- Minus pole of a four-cell AA holder: it presses on the last cell and passes its current to a solder tag.
- It is fixed by a rivet on the cell's own axis. Shank 2 mm; head 4.6 mm across and 0.8 mm high, clamping 0.5 mm of this part on top of the tag.
- The rivet goes in after the spring, and an anvil must then reach its head from the cell's side.
- From tag to cell there is 2.3 mm with the longest cell.
- Wanted: 4 to 5 N at that length, and up to 1.5 A.
- One per holder, 2,000 a year, for indoor use.

The rivet sits in the middle of the spring, so the spring has to stay open there. I coil a cone from 0.5 mm spring steel wire whose smallest turn still leaves 5.3 mm inside. The 4.6 mm head and the anvil pass through it.

The wire starts as an eye round the rivet's shank, 2.3 mm clear inside, and swings out flat to a 4 mm radius. From there it climbs in turns that narrow to 2.9 mm. All of it is one wire, so the clamped eye carries the current straight to the tag. Nickel plating protects the contact.

Free height is 10.4 mm. The wide turns make the spring soft, about 0.58 N/mm at first. That rate doesn't last over the 8.1 mm of travel to the longest cell: the last half turn soon lies flat on the cell, the widest turn and a half close, and only the three narrow half turns between them still give. The force there is about 5.9 N, 0.9 N over the 5 N wanted. Before the spring is made, the pitch of its climbing turns must come down from 3.2 to 2.7 mm, which gives about 4.6 N from a free height of 8.95 mm. The rivet's head ends 1.3 mm above the tag, so the cell stays clear of it.

The model, in build123d:

```python
"""End spring. The minus pole: a conical spring that is riveted by an eye in its middle, on top of the black lead's tag."""

from math import cos, pi, radians, sin
from build123d import *

WIRE_D, EYE_R, SPRING_R = 0.5, 1.4, 4
LINK_COILS, LINK_PITCH = [3.8, 3.5, 3.2, 2.9, 2.6, 2.3, 2, 1.8], 2.2  # radius of each half turn
END_COILS, END_PITCH = [3.9, 3.7, 3.5, 3.3, 3.1, 2.9], 3.2  # the rivet's head and the anvil pass through this cone
SPRING_EYE = [(135, EYE_R, 0)] * 2
LINK_CONE, END_CONE = ([(180, SPRING_R, 0), *[(180, radius, pitch) for radius in coils], (180, coils[-1], WIRE_D + 0.2)] for coils, pitch in ((LINK_COILS, LINK_PITCH), (END_COILS, END_PITCH)))
END_SPRING = ((EYE_R, 0), 90, [*SPRING_EYE, (180, (EYE_R + SPRING_R) / 2, 0), *END_CONE])


def polar(radius, angle):
    return radius * cos(radians(angle)), radius * sin(radians(angle))


def wire_spring(start, heading, moves):
    """Wire swept along moves: (length,) goes straight; (degrees, radius, pitch) turns to the left about +z and climbs."""
    here = Vector(*start, WIRE_D / 2)
    slopes = [move[2] / (2 * pi * move[1]) if len(move) > 1 else 0 for move in moves]
    blends = [min(a, b) for a, b in zip([0, *slopes], [*slopes, slopes[-1]])]
    with BuildLine() as path:
        for k, move in enumerate(moves):
            if len(move) == 1:
                here = Line(here, here + Vector(polar(move[0], heading))) @ 1
                continue
            turn, radius, pitch = move
            centre = here + Vector(polar(radius, heading + 90))
            points = [centre + Vector(*polar(radius, heading - 90 + turn * f), pitch * turn / 360 * f) for f in (0, 0.25, 0.5, 0.75, 1)]
            if pitch:
                ends = [Vector(*polar(1, heading + turn * f), blends[k + f]).normalized() for f in (0, 1)]
                Spline(*points, tangents=ends, tangent_scalars=(1, 1))
            else:
                ThreePointArc(*points[::2])
            here, heading = points[-1], heading + turn
    wire = path.wire()
    with BuildPart() as spring:
        with BuildSketch(Plane(wire @ 0, z_dir=wire % 0)) as section:
            Circle(WIRE_D / 2)
        sweep(section.sketch, wire, is_frenet=True)
    return spring.part


result = wire_spring(*END_SPRING)
```
